Light fences keep a stack of wooden pallets in line while a fork truck loads it and a lifter raises it. This part is a cross rail between two fence posts.

What it has to do:
- Span 940 mm between the facing sides of two upright steel posts, each 40 mm square, and lie flush with them on both faces.
- Stand a pallet nudged against it, taken as 500 N at mid-span.
- Offer no edge that catches a pallet's boards.
- Stay light, since the fence rides on the lifter.
- In one of its places, carry a 40 mm square upright on its top face.
- Be joined to the posts for good.
- Serve in a dry hall.

Sixty are needed each year.

Flush faces with 40 mm posts call for a 40 mm square section, and low weight calls for a hollow one. So the rail is a 40 x 40 x 2 mm S235 tube, sawn square to 940 mm and welded between the posts.

With 500 N at mid-span, even with ends taken as hinged, the bending is 500 x 940 / 4 / 3,470 = 34 N/mm². A 2 mm wall is therefore enough, and the rail weighs about 2.2 kg. The tube's rounded corners let pallet boards slide past.

Welding closes both ends against the posts. A 4.2 mm hole in the underside, 60 mm from one end, lets the heated air escape instead of blowing through the last of the weld. Facing down, it collects no dirt.

The part in CadQuery (millimetres):

```python
"""Fence rail, drawn along z from one end; in use it lies level, with its -y side down."""

import cadquery as cq

FENCE_W, FENCE_H, FENCE_WALL = 40, 40, 2
BACK_FENCE_W = 1020


def tube(w, h, wall, length):
    """A hollow section along z"""
    outer = cq.Workplane("XY").rect(w, h).extrude(length).edges("|Z").fillet(2 * wall)
    inner = (
        cq.Workplane("XY")
        .rect(w - 2 * wall, h - 2 * wall)
        .extrude(length)
        .edges("|Z")
        .fillet(wall)
    )
    return outer.cut(inner)


def vent(h, wall):
    """The hole that lets the air out of a welded hollow"""
    return cq.Workplane("XZ", origin=(0, -h / 2, 60)).circle(4.2 / 2).extrude(-wall)


result = tube(FENCE_W, FENCE_H, FENCE_WALL, BACK_FENCE_W - 2 * FENCE_W).cut(
    vent(FENCE_H, FENCE_WALL)
)
```
